One box a year is needed to hold a robot's 166 g logic battery upright on its base plate, and students must be able to pull the pack out by hand. The pack is 29 mm long, 43.5 mm wide and 51 mm tall; from the box's centre on the plate, M3 holes lie 5 mm to the rear and 11 mm to either side, a screw head 5.5 mm wide and 2.4 mm high stands 11 mm ahead, and a 20 x 8 mm hook-and-loop patch, 3 mm thick, lies 4 mm to the rear. A lid with a 32.6 x 46.6 mm spigot closes the top, with a 0.7 mm ridge on each long side, 3.8 mm below its seat, and a circuit board hangs on the rear wall by two 18 mm square pads, 31 and 51 mm above the plate.

A single deep box suits printing in ABS, upright on its floor. It measures 37 x 51 x 62 mm with 2 mm walls, and the rear wall is flat where the board's pads stick.

The floor is 3 mm thick, the same as the patch. A window lets the patch grip the pack directly, a 6.6 mm hole clears the screw head, and the two fixing screws are countersunk, so the pack stands flat. Ribs in the middle of each wall guide it with 0.6 mm of play.

The pack's top lies 8 mm below the rim. Openings 20 mm wide and 28 mm deep in the short walls let finger and thumb reach 20 mm down its ends.

Shallow grooves inside the long walls catch the lid's ridges. The ridges overlap the wall by 0.5 mm on each side, which the long walls must give as the lid goes on.

The model, in CadQuery:

```python
"""Battery box."""

import math
import cadquery as cq

PLAY, BREAK = 0.2, 0.3
M3_HOLE = 3.4
SKID_X = 68
PACK_H = 51
CELL_D = 14.5
SKIN = 2
CRADLE_FLOOR = 3
PATCH, PATCH_X = (20, 8), -4  # hook-and-loop under the pack, as thick as the floor round it
BOX_X = -79
BOX_L = 37
BOX_W = 51
BOX_H = 62
BOX_R = 10
BOX_PITCH = 22
BARB = 0.7
BARB_L = 10
BARB_DOWN = 3.8
SCALLOP_W = 20
SCALLOP_DEEP = 28
ON_FLOOR = (True, True, False)

SIDES = (1, -1)
FLOOR_SCREWS = [(-5, s * BOX_PITCH / 2) for s in SIDES]


def barbs(face, top):
    """The two grooves in the faces at x = +-face; they slope from the face at 25 degrees below and 45 above."""
    z = top - BARB_DOWN
    return (
        cq.Workplane("XZ")
        .moveTo(face - BREAK, z + BARB + BREAK)
        .lineTo(face + BARB, z)
        .lineTo(face - BREAK, z - (BARB + BREAK) / math.tan(math.radians(25)))
        .close()
        .extrude(BARB_L / 2 + 1, both=True)
        .mirror("YZ", union=True)
    )


def scallop(top):
    """The finger opening in the short walls."""
    return (
        cq.Workplane("XY", origin=(0, 0, top - SCALLOP_DEEP))
        .box(SCALLOP_W, 2 * BOX_W, SCALLOP_DEEP, centered=ON_FLOOR)
        .edges("|Y and <Z")
        .fillet(SCALLOP_W / 2 - 2)
    )


grooves, openings = barbs(BOX_L / 2 - SKIN, BOX_H), scallop(BOX_H)
floor = cq.Workplane("XY", origin=(0, 0, CRADLE_FLOOR))

cavity = (
    floor.box(BOX_L - 2 * SKIN, BOX_W - 2 * SKIN, BOX_H, centered=ON_FLOOR)
    .edges("|Z")
    .fillet(BOX_R - SKIN)
)

# ribs that guide the pack
rib_section = (
    cq.Sketch()
    .rect(BOX_L - SKIN, 3)
    .rect(3, BOX_W - SKIN)
    .rect(2 * CELL_D + 3 * PLAY, 3 * CELL_D + 3 * PLAY, mode="s")
)
ribs = floor.placeSketch(rib_section).extrude(PACK_H - 10)

result = (
    cq.Workplane("XY")
    .box(BOX_L, BOX_W, BOX_H, centered=ON_FLOOR)
    .edges("|Z")
    .fillet(BOX_R)
    .cut(cavity)
    .union(ribs)
    .copyWorkplane(floor)
    .pushPoints(FLOOR_SCREWS)
    .cskHole(M3_HOLE, 2 * 3.4, 90)
    .pushPoints([(-SKID_X - BOX_X, 0)])  # clears the screw head on the plate
    .hole(2 * 3.3)
    .pushPoints([(PATCH_X, 0)])
    .rect(PATCH[0] + 3 * PLAY, PATCH[1] + 3 * PLAY)
    .cutBlind(-CRADLE_FLOOR)
    .cut(grooves)
    .cut(openings)
)
```
